Kitchen staff set the temperature of a food warmer with this dial on its front wall. Distances outward are from the wall's face. The thermostat's 6 mm shaft has a shoulder at 13 mm and, beyond it, a flat that faces down at off. A bought brass bush, 9 mm across and 11 mm long, knurled and with a groove round it, has a bore with a flat to match. It slides onto the shaft up to that shoulder and must be fixed in the dial. Two screw heads, 8 mm across and 3.1 mm high, sit 14 mm to each side of the axis and should be hidden. A fixed red marker starts 25 mm above the axis. The shaft turns 320° clockwise: off at 0°, 35 °C at 90° and 95 °C at 320°, evenly spaced between. Pulling the dial off takes 14 to 21 N. Hands are wet and greasy, and steam is about. 4,000 a year are needed.

Wet hands need a shape to hold, and steam rules out a plastic that swells or softens, so the dial is black PBT with 30% glass. It is injection-moulded round the bush, whose groove keeps it from pulling out and whose knurl keeps it from turning in the plastic. The bush must lie in the mould with its flat opposite the off tick, or every tick reads wrong.

The skirt is 44 mm across, which leaves 3 mm to the marker. Its back edge stands 0.8 mm off the wall, so it turns freely. The hollow behind it is 40 mm wide and covers both screw heads, which reach 18 mm from the axis.

The grip tapers from 29 to 26.5 mm and has six flutes. The dial is 25 mm deep, enough to close over the end of the bush. Inside, the grip is hollow round a boss with 2 mm of plastic about the bush, so the walls stay fairly even and sink marks are small.

Seven ticks, 0.5 mm deep, are moulded into the sloping skirt: one for off, and six from 90° to 320° in steps of 46°. Ticks alone would all be alike, and off lies only 40° from 95 °C, so staff couldn't read a temperature and might take a hot setting for off. Figures 3 mm high, as deep as the ticks, therefore stand beside them: 0 for off, then 35, 47, 59, 71, 83 and 95. Each number stands to the right of its tick when that is at the marker; on the left, the 0 would reach the marker 12° before off. Ticks and figures are filled with white two-part ink, since black ones would hardly show on a black dial, and the recess guards the ink from wear. The mould parts at the skirt's back edge, where the gate is hidden.

The model, in FreeCAD:

```python
"""Dial, at off. Z runs outward from the skirt's back edge, 0.8 mm off the wall, and Y runs up towards the marker.
The bush is drawn without its knurl and bore."""

import math

import FreeCAD as App
import Part
from FreeCAD import Vector

DIAL_D, DIAL_H, DIAL_GAP, DIAL_WALL = 44, 25, 0.8, 2
DIAL_EDGE, GRIP_ROOT, GRIP_D, GRIP_TOP_D, FLUTES = 3.5, 7, 29, 26.5, 6
TICK_R, TICK_L, TICK_W, TICK_DEPTH = 16, 4, 0.8, 0.5
DIAL_FIRST, DIAL_SWEEP, DIAL_TICKS = 90, 320, 6  # degrees from off to 35 C and to 95 C
NUMBERS = ("0", "35", "47", "59", "71", "83", "95")  # off, then degrees C; filled with white ink, like the ticks
FIGURE_H, FIGURE_PITCH, FIGURE_TURN, STROKE_W = 3, 2.4, -12, 0.5  # the turn is from a tick to its number
STROKES = {"a": (0, 2), "b": (1, 1), "c": (1, -1), "d": (0, -2), "e": (-1, -1), "f": (-1, 1), "g": (0, 0)}  # steps from the figure's middle to each stroke's
FIGURES = {"0": "abcdef", "1": "bc", "3": "abcdg", "4": "bcfg", "5": "acdfg", "7": "abc", "8": "abcdefg", "9": "abcdfg"}
SHAFT_SHOULDER = 13
BUSH_D, BUSH_L = 9, 11

ORIGIN, AXIS = Vector(0, 0, 0), Vector(0, 0, 1)


def outline(points, radii):
    points = [Vector(x, 0, z) for x, z in points]
    curves = []
    start = points[0]
    for before, corner, after, radius in zip(points, points[1:], points[2:], radii):
        if radius:
            back = (before - corner).normalize()
            ahead = (after - corner).normalize()
            half = back.getAngle(ahead) / 2
            setback = radius / math.tan(half)
            middle = corner + (back + ahead).normalize() * (radius / math.sin(half) - radius)
            end = corner + ahead * setback
            curves.append(Part.LineSegment(start, corner + back * setback))
            curves.append(Part.Arc(corner + back * setback, middle, end))
            start = end
        else:
            curves.append(Part.LineSegment(start, corner))
            start = corner
    curves.append(Part.LineSegment(start, points[-1]))
    curves.append(Part.LineSegment(points[-1], points[0]))
    return Part.Face(Part.Wire([curve.toShape() for curve in curves]))


def turned(face):
    return face.revolve(ORIGIN, AXIS, 360)


def ring(bore, outside, height):
    return Part.makeCylinder(outside / 2, height).cut(Part.makeCylinder(bore / 2, height))


def make_dial_bush():
    bush = Part.makeCylinder(BUSH_D / 2, BUSH_L)
    return bush.cut(ring(BUSH_D - 1, BUSH_D, 2).translated(Vector(0, 0, 4)))


def number_block(number):
    """The number as upright blocks right through the skirt, above the axis and level with the ticks."""
    step = (FIGURE_H - STROKE_W) / 4
    length = 2 * step + STROKE_W
    strokes = []
    for place, figure in enumerate(number):
        middle = (place - (len(number) - 1) / 2) * FIGURE_PITCH
        for x, y in (STROKES[name] for name in FIGURES[figure]):
            width, height = (STROKE_W, length) if x else (length, STROKE_W)
            corner = Vector(middle + x * step - width / 2, TICK_R + TICK_L / 2 + y * step - height / 2, -DIAL_H)
            strokes.append(Part.makeBox(width, height, 2 * DIAL_H, corner))
    return strokes[0].multiFuse(strokes[1:]).removeSplitter()


rim, grip, tip = DIAL_D / 2, GRIP_D / 2, GRIP_TOP_D / 2
edge, root, hub, boss = DIAL_EDGE, GRIP_ROOT, SHAFT_SHOULDER - DIAL_GAP, BUSH_D / 2 + DIAL_WALL
tick_floor = [(r, root - (r - grip) * (root - edge) / (rim - grip) - TICK_DEPTH) for r in (TICK_R, TICK_R + TICK_L)]

body = [(0, 0), (rim, 0), (rim - 0.1, edge), (grip, root), (tip, DIAL_H - 1), (tip / 2, DIAL_H), (0, DIAL_H)]
room = [(0, 0), (rim - DIAL_WALL, 0), (rim - DIAL_WALL - 0.1, edge - 1.3), (grip - 2.5, root - 1.1), (tip - 2.3, DIAL_H - 2.4), (boss + 0.2, DIAL_H - 1.9), (boss, hub), (0, hub)]
dial = turned(outline(body, [0, 1, 1, 1.5, 40])).cut(turned(outline(room, [0, 1, 1.5, 1, 0.6, 0])))
dial = dial.cut(make_dial_bush().translated(Vector(0, 0, hub)))

flute = Part.makeCone(5.5, 7.5, DIAL_H - root, Vector(0, grip + 5, root))
for k in range(FLUTES):
    dial = dial.cut(flute.rotated(ORIGIN, AXIS, k * 360 / FLUTES))

step = (DIAL_SWEEP - DIAL_FIRST) / (DIAL_TICKS - 1)
profile = [*tick_floor, (TICK_R + TICK_L, root), (TICK_R, root), tick_floor[0]]
tick, band = (  # the band gives the figures the ticks' sloping floor
    Part.Face(Part.makePolygon([Vector(-half, y, z) for y, z in profile])).extrude(Vector(2 * half, 0, 0))
    for half in (TICK_W / 2, FIGURE_PITCH)
)
turns = (0, *(DIAL_FIRST + k * step for k in range(DIAL_TICKS)))
for turn, number in zip(turns, NUMBERS):
    dial = dial.cut(tick.rotated(ORIGIN, AXIS, turn))
    dial = dial.cut(number_block(number).common(band).rotated(ORIGIN, AXIS, turn + FIGURE_TURN))

result = dial
Part.show(result)
```
